Hold a 90 g heater on a horizontal EN 60715 rail, 35 ±0.3 mm over its lips, with lips 1 mm thick (1.5 mm on the deep rail), against a 30 N downward cable pull that acts 25 mm in front of the rail's face. The part sits on a flat seat 20.4 mm wide between two beads; measured from that seat, the rail's front face bears on the beads at 1.4 mm and the cabinet's plate lies at 8.9 mm, while a central 4.1 mm hole leads through a 3.2 mm wall into an air duct, and the body ends 26 mm above and below the hole. It should go on with a push of 60 N or less and come off with a screwdriver from below, on a body at up to about 100 °C; 40,000 a year are needed, and the maker can't heat-treat.

Spring-temper 301 strip, 20 x 0.25 mm, needs no heat treatment and doesn't creep at 100 °C. It is pierced for one 4 mm blind rivet, since a nut in the duct would be hard to reach, then cut off and bent across its grain, with inside radii of 1 mm or more, four thicknesses.

The hook leans 45° and the catch 28° over the lips. At the back of a 1 mm lip they stand 34.4 mm apart, so even a 34.7 mm rail is wedged onto the beads. The catch reaches 1.0 mm behind a nominal lip, and its nose, bent to 2.6 mm inside, lets the lip ride over it.

The flat tab lies 7.5 mm from the seat, 1.4 mm clear of the plate, and ends 5 mm below the body, where a screwdriver reaches it. On a nominal rail I estimate a push of 23 N low on the heater, but 63 N at its middle, which is over the limit. So the fitting instructions say to hook it over the upper lip first, then push at the heater's lower end, not at its middle.

The part in OpenSCAD (millimetres):

```openscad
// Rail clip. To fit it, hook it over the upper lip, then push at the heater's lower end.

$fn = 96;

HOLE_D = 4.1;
CLIP_W = 20;
CLIP_T = 0.25;
CLIP_SPAN = 35.6;
CLIP_R = 1;
HOOK_H = 3.6;
HOOK_ANGLE = 45;
CATCH_H = 7.5;
CATCH_ANGLE = 62;
NOSE_R = 2.6;
CLIP_END = 31;
eps = 0.01;

function unit(v) = v / norm(v);
function left(v) = [-v.y, v.x] / norm(v);

// The arc that rounds corner b between a and c, shifted to the left of the path by side.
function bend(a, b, c, r, side) =
    let (
        u = unit(b - a),
        v = unit(c - b),
        turn = sign(cross(u, v)),
        angle = acos(u * v),
        centre = b + unit(v - u) * r / cos(angle / 2),
        start = atan2(u.y, u.x) - 90 * turn,
        steps = ceil($fn * angle / 360)
    )
    [for (i = [0 : steps])
        let (t = start + turn * angle * i / steps)
        centre + (r - turn * side) * [cos(t), sin(t)]];

// One side of a bent strip, from its first end to its last.
function strip_side(corners, radii, thickness, side) =
    let (n = len(corners) - 1)
    [
        corners[0] + side * left(corners[1] - corners[0]),
        for (i = [1 : n - 1])
            each bend(corners[i - 1], corners[i], corners[i + 1],
                      radii[i - 1] + thickness / 2, side),
        corners[n] + side * left(corners[n] - corners[n - 1])
    ];

// The edge of a bent strip, from the corners of its middle line and the inside radii.
module strip(corners, radii, thickness) {
    one = strip_side(corners, radii, thickness, thickness / 2);
    other = strip_side(corners, radii, thickness, -thickness / 2);
    polygon(concat(one, [for (i = [len(other) - 1 : -1 : 0]) other[i]]));
}

// Hook tip, hook root, catch root, nose and tab end.
function clip_line() =
    let (
        z = CLIP_T / 2,
        flat = CLIP_SPAN / 2 - CLIP_R,
        r = CLIP_R + CLIP_T / 2,
        hook = -flat - r / tan(HOOK_ANGLE / 2),
        catch = flat + r / tan(CATCH_ANGLE / 2),
        tip = [hook + (HOOK_H - z) / tan(HOOK_ANGLE), HOOK_H],
        nose = [catch - (CATCH_H - CLIP_T) / tan(CATCH_ANGLE), CATCH_H - z]
    )
    [tip, [hook, z], [catch, z], nose, [CLIP_END, CATCH_H - z]];

difference() {
    rotate([90, 0, 0])
        linear_extrude(height = CLIP_W, center = true)
            strip(clip_line(), [CLIP_R, CLIP_R, NOSE_R], CLIP_T);
    translate([0, 0, -eps])
        cylinder(d = HOLE_D, h = CLIP_T + 2 * eps);
}
```
